Five mains-side power devices in a fan-cooled supply give off 7.2 W together and need a common heat sink. They stand in a row with their backs on one upright face, each held by an M3 screw. From the sink's front end the screws are at 12, 31, 45, 60 and 74 mm, all at one height, which may be set between 13 and 15 mm above its underside. The devices' leads run down bare, as near as 1.5 mm to the plane of that face, so metal should stand back from them there. Two 2 mm solder pins carry the sink 2 mm above the circuit board, 24 and 67 mm from the front end and 3.5 mm behind the face. Air flows along the row. There is room for 87 mm of length, 15 mm behind the face and 31 mm of height. Needed: 50,000 a year.

Air along the row suits an extrusion with lengthwise fins: 6063-T6 aluminium, sawn to 84 mm, then drilled and tapped. Six fins, 1.6 mm thick at 5.4 mm pitch, stand 9 mm out from a 3.5 mm web; at the wider foot only 7 mm is free. Their sides give (9 × 9 + 3 × 7) × 84 = 8,570 mm². At 20 W/m²K, taken for slow air, 7.2 W warms the sink about 40 K above the air.

The screw holes are 14.3 mm up, midway between two fins, so the drill and the tap run out into open air. The web gives seven turns of M3 thread.

Over the lowest 4 mm the mounting face steps back 1.5 mm, which doubles the distance to the nearest bare leads to 3 mm. The foot behind this step is 4 mm wide, enough for 1 mm of metal on each side of the pin holes, which are 5.5 mm deep.

The part in CadQuery (millimetres):

```python
"""Primary sink."""

import cadquery as cq

M3 = 3
SINK_X = 17
SINK_WEB = 3.5
FINS, FIN_T, FIN_L, FIN_PITCH = 6, 1.6, 9, 5.4
DEVICE_H = FIN_T / 2 + 2.5 * FIN_PITCH  # the screws lie between two fins
REBATE, REBATE_H, FOOT_W = 1.5, 4, 4  # the foot stands back from the devices' bare leads
PIN_D, PIN_DEPTH, PIN_X = 2, 5, SINK_X - REBATE - FOOT_W / 2
BRIDGE_Y = 81
BOOST_FET_Y = 100
BOOST_DIODE_Y = 114
LOW_FET_Y = 129
HIGH_FET_Y = 143
PRIMARY_SINK = (69, 153, (BRIDGE_Y, BOOST_FET_Y, BOOST_DIODE_Y, LOW_FET_Y, HIGH_FET_Y), (93, 136))  # ends, screws, pins


def sink_profile():
    """Corners of the extrusion in (x, z), from the foot of its mounting face."""
    top, tip = (FINS - 1) * FIN_PITCH + FIN_T, -SINK_WEB - FIN_L
    corners = [(-REBATE, 0), (-REBATE, REBATE_H), (0, REBATE_H), (0, top)]
    for k in range(FINS - 1, 0, -1):
        z, root = k * FIN_PITCH, -SINK_WEB if k > 1 else -REBATE - FOOT_W
        corners += [(tip, z + FIN_T), (tip, z), (root, z), (root, z + FIN_T - FIN_PITCH)]
    return corners + [(tip, FIN_T), (tip, 0)]


def heat_sink(y0, y1, screws, pins):
    sink = cq.Workplane("XZ").polyline(sink_profile()).close().extrude(y0 - y1)

    # fin tips, fin roots and the corner of the rebate
    sink = sink.edges("|Y").edges("<X").fillet(0.5)
    sink = (
        sink.edges("|Y")
        .filter(lambda e: -REBATE - FOOT_W - 0.1 < e.Center().x < -SINK_WEB + 0.1)
        .fillet(0.8)
    )
    sink = (
        sink.edges("|Y")
        .edges(cq.selectors.NearestToPointSelector((-REBATE, (y1 - y0) / 2, REBATE_H)))
        .fillet(0.5)
    )

    screw_holes = (
        cq.Workplane("YZ")
        .pushPoints([(y - y0, DEVICE_H) for y in screws])
        .circle(M3 / 2)
        .extrude(-(SINK_WEB + 1))
    )
    pin_holes = (
        cq.Workplane("XY")
        .pushPoints([(PIN_X - SINK_X, y - y0) for y in pins])
        .circle(PIN_D / 2)
        .extrude(PIN_DEPTH + 0.5)
    )
    return sink.cut(screw_holes).cut(pin_holes)


result = heat_sink(*PRIMARY_SINK)
```
